In a robot's shoulder, a belt pulley is screwed to the top of a hollow steel shaft and also has to clamp the bearings' inner rings. Lengths add up differently on each robot, so we need a piece between shaft and pulley that makes up the difference.

The shaft's end is 60 mm across with a 28 mm bore for cables. The pulley's recess fits over it with the same 60 mm. Four M4 screws pass through on a 39 mm circle, at 90° to each other. With the rings drawn together and the pulley just touching them, the gap over the shaft's end is nominally 0.53 mm and can be from 0.13 to 0.63 mm. After tightening, the rings must be nipped by 0.03 mm. The belt's peak torque is 7.2 N m. 400 robots a year, indoors.

The piece has to be 0.03 mm thinner than the measured gap, so its thickness is the only size that matters. Rolled shim stock comes from 0.1 to 0.6 mm, but in steps of 0.05 to 0.1 mm, which are coarser than the nip: in a 0.58 mm gap, a 0.5 mm shim would nip the rings by 0.08 mm and a 0.6 mm one not at all. The stock itself can also be 0.02 mm off its nominal thickness. So the fitter measures the gap, takes off the 0.03 mm, and makes up the rest by micrometer: the next thinner shim, and where it is too thin, one or two foils of the same outline, 0.02, 0.04, 0.06 or 0.08 mm thick. That brings the thickness within 0.01 mm, and nothing has to be ground. The nominal shim is 0.5 mm, for the 0.53 mm gap.

Stainless 304 stays clean without a coating, which would add to the thickness. Laser cutting suits thin stock and needs no tool for each thickness. Its burrs would add to the thickness too, so they are taken off both faces. The foils are too thin for that, and are etched instead, which leaves no burrs.

The outline follows the shaft's end with a little room: 59.6 mm outside, so that it drops into the 60 mm recess, and 28.6 mm inside, to keep its edge out of the cables' way. The shim can lie 0.2 mm off centre in the recess: the edge of a 28.2 mm hole would then stand 0.1 mm out into the bore, while this one stays 0.1 mm back from it. Four 4.5 mm holes pass the M4 screws. That leaves about 2,100 mm² under the pulley, so the screws clamp metal on metal and carry the belt's torque by friction.

CAD program (CadQuery, mm):

```python
"""Shoulder shim."""

import cadquery as cq

CLEAR = {2: 2.4, 2.5: 2.9, 3: 3.4, 4: 4.5, 5: 5.5, 6: 6.6}
SHOULDER_BEARING = (60, 78, 10)
SHOULDER_BORE = 28
SHOULDER_CIRCLE = 39
SHIM_T = 0.5

bearing = SHOULDER_BEARING
bore = SHOULDER_BORE
size = 4

result = (
    cq.Workplane("XY")
    .circle(bearing[0] / 2 - 0.2)
    .circle(bore / 2 + 0.3)  # more room than outside, so that the edge stays clear of the cables
    .extrude(SHIM_T)
    .polarArray(SHOULDER_CIRCLE / 2, 0, 360, 4)
    .circle(CLEAR[size] / 2)
    .cutThruAll()
)
```
